Where a stacker's fork meets the carriage beam, the foot of the fork's inner flange runs square into the beam's front plate, and load cycles could crack the weld there. Please design a piece that eases this corner. The flange is 6 mm thick and upright; the plate is 12 mm thick and stands at 90° to it. Behind the plate, level with the lowest 10 mm of the flange, lies the beam's 10 mm sole plate. With 700 kg on the fork, centred 600 mm out, the flange's foot is under about 150 MPa of compression, or 9 kN in its lowest 10 mm. From the corner, 60 mm is free along both faces. Both are structural steel. The truck is used indoors, and we need 400 pieces a year.

The corner needs a gradual path for the 9 kN from the flange into the beam. A flat gusset of 10 mm S355 does this: it lies level with the sole plate, so the force passes straight through the front plate and doesn't bend it.

It reaches 45 mm along each face. Spread over that length and 10 mm of thickness, 9 kN is 20 MPa of shear. The free edge is hollow, cut to a 41 mm radius, so stiffness grows slowly from the toes toward the corner. A straight edge would end more abruptly and move the stress peak to its toe. Each toe is 4 mm high, enough to weld round and grind to a smooth run-out. The part is the same about its diagonal, so one laser-cut shape serves both forks.

The model, in CadQuery:

```python
"""Heel gusset. Lies level with the beam's sole, in the corner between the front plate and the fork's inner flange; its welds are ground to run out at the toes."""

import cadquery as cq

HEEL_GUSSET = 45
GUSSET_TOE = 4
CAP_T = 10

gusset = (
    cq.Workplane("XY")
    .rect(HEEL_GUSSET, HEEL_GUSSET, centered=False)
    .extrude(CAP_T)
    .moveTo(HEEL_GUSSET, HEEL_GUSSET)
    .circle(HEEL_GUSSET - GUSSET_TOE)
    .cutBlind(CAP_T)
)

result = gusset
```
